At the elbow of a folding lifting arm, an upright post turns on a spindle that enters from below, and carries the outer arm on top. Heights run up from its lower face. Inside are two 68 mm bearing cups with a spacer, ending at 97.5 mm, a 58 mm lock nut up to 112.3 mm on a spindle thread that ends at 114 mm, and a seal bush, 30 mm across, from 118 to 138 mm. Air at 0.5 MPa arrives through the bush and must leave sideways at the rear through a G1/4 port at 145 mm. A horizontal steel tube, 90 mm across, is carried with its axis at 210 mm. A cover below has six 5.5 mm holes on a 78 mm circle. The tilting moment is 590 N m. Leaked air must stay out of the bearings. We build 120 a year.

One solid bar, 88 mm across, does three jobs: bearing housing, air outlet and seat for the tube. The wall round the 68 mm bore is 10 mm, and 590 N m gives it about 14 MPa, so weldable S235 will do.

The top is milled to a 90 mm saddle, which gives the tube a long weld. The air gallery ends in a drill point 5.5 mm below the saddle, so the bar itself closes the pressure space.

The port breaks into the gallery just above the bush. Only 1.1 mm of steel is left between its drilled hole and the bush's seat, so the port's height is critical. A 20 mm spot face gives its fitting a flat seat.

A 3 mm weep hole below the bush vents leakage. The bar is turned and milled first, and both seats are sized after welding.

The part in build123d (millimetres):

```python
"""Elbow post. z = 0 is the top of the arm below; the post's lower face, from which the brief's heights run, lies at z = 70. The rear is -x."""

import math
from collections import namedtuple
from build123d import *

ARM_UNDERSIDE = 2285
BOOM_HEIGHT = 2690
M5 = (5, 0.8)
G14 = (13.16, 1.337)
EDGE = 1
FINE_EDGE = 0.5
REAM_STOCK = 0.2
ARM_H = 125
HOUSING_FACE = 70
BEARING_AT = 80
TAIL_D = 25
TAIL_L = 22
SEAL_BUSH_D = 30
SEAL_BUSH_L = 20
WEEP_D, WEEP_ANGLE = 3, -45  # air that leaks down through the seal bush gets out ahead of the bearings
CAP_SCREWS = 6


class Cartridge(namedtuple("Cartridge", "outside bore od width cup spacer seal_d seal_od nut_d nut_h")):
    """Housing diameter, then taper roller bearings, their spacer, the lip seal and the KM nut."""

    def __init__(self, *sizes):
        self.first_cup = BEARING_AT + self.width  # backs of the two cups
        self.second_cup = self.first_cup + self.spacer
        self.nut_at = self.second_cup + self.width
        self.thread_end = self.nut_at + self.nut_h + 3
        self.floor = self.thread_end + 4
        self.tail_end = self.thread_end + TAIL_L
        self.shoulder_d = self.od - 3.6
        self.screw_pcd = (self.od + self.outside) / 2
        self.thread = (self.bore, 1.5)


ELBOW = Cartridge(88, 40, 68, 19, 14.5, 54, 48, 62, 58, 9)  # bearings 32008, nut KM8
POST_AXIS = BOOM_HEIGHT - ARM_UNDERSIDE - ARM_H  # from the arm's top to the boom's axis
POST_TOP, POST_PORT, POST_GALLERY = POST_AXIS - 23, 215, 222
SLEEVE_D = 90
X = Vector(1, 0, 0)
Z = Vector(0, 0, 1)


def polar(radius, angle, z=0):
    return Vector(radius * math.cos(math.radians(angle)), radius * math.sin(math.radians(angle)), z)


def bolt_circle(pcd, count, z=0, first=0):
    return [polar(pcd / 2, first + k * 360 / count, z) for k in range(count)]


def facing(at, axis, toward=None):
    """A place whose z runs along axis, and whose x points toward."""
    return Plane(origin=Vector(at), x_dir=toward, z_dir=axis).location


def section(*corners):
    """Half section of a round piece about z. A corner is (diameter, z), or (diameter, z, chamfer)."""
    spots, points = [Vector(c[0] / 2, c[1]) for c in corners], []
    for k, (here, corner) in enumerate(zip(spots, corners)):
        beside = (spots[k - 1], spots[(k + 1) % len(spots)])
        points += [here + (p - here).normalized() * corner[2] for p in beside] if corner[2:] else [here]
    with BuildSketch(Plane.XZ) as half:
        Polygon(*points, align=None)
    return half.sketch


Hole_ = namedtuple("Hole_", "at along d depth thread tap_depth ream countersink angle", defaults=(None, 0, False, 0, 118))


def drilled(at, along, d, depth, **more):
    return Hole_(Vector(at), Vector(along), d, depth, **more)


def tapped(at, along, thread, depth, drill_depth=None):
    """A tapped hole, drilled three pitches deeper than its thread unless said otherwise."""
    d, pitch = thread
    return drilled(at, along, round((d - pitch) * 10) / 10, drill_depth or depth + math.ceil(3 * pitch), thread=thread, tap_depth=depth)


def drill(holes):
    """Cuts holes, each with its countersink, its thread at the major diameter and the drill's point."""
    for h in holes:
        mouth = h.thread[0] if h.thread else h.d
        start = [(h.countersink, 0), (mouth, (h.countersink - mouth) / 2)] if h.countersink else [(mouth, 0)]
        thread = [(mouth, h.tap_depth), (h.d, h.tap_depth)] if h.thread else []
        end = [(h.d, h.depth), (h.d - REAM_STOCK, h.depth), (h.d - REAM_STOCK, h.depth + 0.5)] if h.ream else [(h.d, h.depth)]
        point = end[-1][1] + end[-1][0] / 2 / math.tan(math.radians(h.angle / 2))
        cutter = section((0, 0), *start, *thread, *end, (0, point))
        revolve(facing(h.at, h.along) * cutter, Axis(h.at, h.along), mode=Mode.SUBTRACT)


def housing_bore(j):
    """From the seat of the seal bush out to the housing's mouth."""
    shoulder, seat = j.second_cup + j.cup, j.floor + SEAL_BUSH_L
    return [(TAIL_D, seat), (SEAL_BUSH_D, seat), (SEAL_BUSH_D, j.floor, EDGE), (j.shoulder_d, j.floor), (j.shoulder_d, shoulder), (j.od, shoulder), (j.od, HOUSING_FACE, EDGE)]


def housing_holes(j):
    return [tapped(p, Z, M5, 13) for p in bolt_circle(j.screw_pcd, CAP_SCREWS, HOUSING_FACE, 30)]


def weep_hole(j):
    return drilled(polar(j.outside / 2, WEEP_ANGLE, j.floor - WEEP_D), polar(-1, WEEP_ANGLE), WEEP_D, (j.outside - j.shoulder_d) / 2 + 1)


POST_FLAT = ELBOW.outside / 2 - 1.5
POST_SPOT_FACE = drilled((-ELBOW.outside / 2, 0, POST_PORT), X, 20, ELBOW.outside / 2 - POST_FLAT, angle=180)
POST_HOLES = housing_holes(ELBOW) + [tapped((-POST_FLAT, 0, POST_PORT), X, G14, 12, POST_FLAT - 6)]

with BuildPart() as post:
    revolve(section((ELBOW.outside, HOUSING_FACE, FINE_EDGE), (ELBOW.outside, POST_TOP), (0, POST_TOP), (0, POST_GALLERY + 7.5), (TAIL_D, POST_GALLERY), *housing_bore(ELBOW)))
    with Locations(facing(Z * POST_AXIS, X)):
        Cylinder(SLEEVE_D / 2, 2 * ELBOW.outside, mode=Mode.SUBTRACT)  # saddle for the sleeve
    drill([POST_SPOT_FACE, *POST_HOLES, weep_hole(ELBOW)])

result = post.part
```
